An arm's forearm hangs from this upright spindle, and suction air passes up through it. Heights in mm are from the forearm's seat, a flat 70 wide with a 44 bore and room for a 126 circle along its length. M8 screws hold the spindle there. Above it come a brake shoe from 13 to 61, on an 82 track inside an 84 bore; a felt ring on the next step; a 55 shaft seal from 66 to 74; two 45 bore taper roller bearings from 76 to 96 and 142 to 162, clamped by an M45 × 1.5 nut 10 high; and a 40 shaft seal from 181 to 188. The seat's bore is sealed by a 40 × 2 O-ring. The forearm brings 0.8 kN·m of bending and 0.9 kN of pull; the shoe presses sideways with 10.3 kN at 37. The air needs a bore of at least 30. Dusty halls; 120 a year.

The tightest section is the 45 mm seat at the lower bearing. The forearm brings 0.8 kN·m there and the brake adds 10.3 kN × 39 mm = 0.4 kN·m. With a 32 mm bore the section modulus is 6,659 mm³, so the stress is 180 MPa at a sharp step. Mild steel would have little left; toughened 42CrMo4 has plenty.

The spindle is turned from bar and drilled through. The diameters fall from flange to tip, so every bearing, seal and nut slides on from above. Bearing seats and seal tracks are ground.

The flange is 126 mm across and 10 mm thick. Its six countersunk screws lie on a 104 mm circle in two groups of three, fore and aft. That keeps them within the 70 mm seat and puts them where the bending pulls. A 12 mm spigot below carries the O-ring's groove.

The part in build123d (millimetres):

```python
"""Elbow spindle."""

import math
from build123d import *

CLEAR = {4: 4.5, 5: 5.5, 6: 6.6, 8: 9, 10: 11, 12: 13.5, 16: 17.5}
SPIGOT_PLAY = 0.06  # comes off a spigot
CONE_PLAY = 0.01  # h6, as in a wheel hub: the taper roller bearings' cones slide on, and the nut clamps them on a spacer


def sin(degrees):
    return math.sin(math.radians(degrees))


def cos(degrees):
    return math.cos(math.radians(degrees))


def polar(radius, angle):
    return radius * cos(angle), radius * sin(angle)


def ring_of(pitch_circle, count, first=0):
    return [polar(pitch_circle / 2, first + 360 * k / count) for k in range(count)]


WRIST_BEARING = dict(bore=45, outside=75, width=20, cone=20, cup=15.5, roller=7.2, count=23, angle=14.6)  # ISO 355, 32009
WRIST_SEAL, DUCT_SEAL = (55, 75, 8), (40, 62, 7)  # DIN 3760
DUCT, DUCT_SPIGOT, DUCT_SPIGOT_L, RING_GROOVE, RING_SLOT, RING_Z = 32, 44, 12, 40.8, 2.65, -6  # O-ring 40 x 2
WRIST_THREAD_L = 13
WRIST_TIP_L = 20
ELBOW_FLANGE_D = 126
ELBOW_FLANGE_T = 10
ELBOW_COLLAR_D = 82
ELBOW_COLLAR_Z = 61
ELBOW_CONE, ELBOW_SPAN = 76, 46
ELBOW_NUT_Z = ELBOW_CONE + 2 * WRIST_BEARING["width"] + ELBOW_SPAN
ELBOW_SCREWS = ring_of(104, 2) + ring_of(104, 2, 30) + ring_of(104, 2, -30)


def turn(z, *steps, mode=Mode.ADD):
    """Revolves a stepped outline about the z axis, from z upward; a step is its diameter and where it ends."""
    corners = [(0, z)]
    for d, end in steps:
        corners += [(d / 2, z), (d / 2, end)]
        z = end
    with BuildSketch(Plane.XZ) as half:
        Polygon(*corners, (0, z), align=None)
    revolve(half.sketch, Axis.Z, mode=mode)


def bore(z, *steps):
    turn(z, *steps, mode=Mode.SUBTRACT)


def lead_in(part, size, *rims):
    """Chamfers the circles about the z axis that have these diameters and heights."""
    circles = part.edges().filter_by(GeomType.CIRCLE)
    chamfer([e for e in circles if any(abs(2 * e.radius - d) < 1e-3 and (e.arc_center - Vector(0, 0, z)).length < 1e-3 for d, z in rims)], size)


def on_top(places, z):
    return [Pos(x, y, z) for x, y in places]


def hollow_spindle(part, collars, cone, nut):
    """A spindle that carries the vacuum: spigot with O-ring groove, collars, seal track, bearing seat, thread and sealed tip."""
    seat, spigot, thread_end = WRIST_BEARING["bore"], DUCT_SPIGOT - SPIGOT_PLAY, nut + WRIST_THREAD_L
    tip = thread_end + WRIST_TIP_L
    turn(-DUCT_SPIGOT_L, (spigot, RING_Z - RING_SLOT / 2), (RING_GROOVE, RING_Z + RING_SLOT / 2), (spigot, 0), *collars,
         (WRIST_SEAL[0], cone), (seat - CONE_PLAY, nut - 3), (seat - 2.4, nut + 1), (seat, thread_end), (DUCT_SEAL[0], tip))
    bore(-DUCT_SPIGOT_L, (DUCT, tip))
    lead_in(part, 1, (spigot, -DUCT_SPIGOT_L), (WRIST_SEAL[0], cone), (seat, thread_end), (DUCT_SEAL[0], tip))
    lead_in(part, 0.5, *collars, (collars[0][0], 0))


with BuildPart() as spindle:
    hollow_spindle(spindle, [(ELBOW_FLANGE_D, ELBOW_FLANGE_T), (ELBOW_COLLAR_D, ELBOW_COLLAR_Z)], ELBOW_CONE, ELBOW_NUT_Z)
    with Locations(*on_top(ELBOW_SCREWS, ELBOW_FLANGE_T)):
        CounterSinkHole(CLEAR[8] / 2, 8.96, ELBOW_FLANGE_T, 90)

result = spindle.part
```
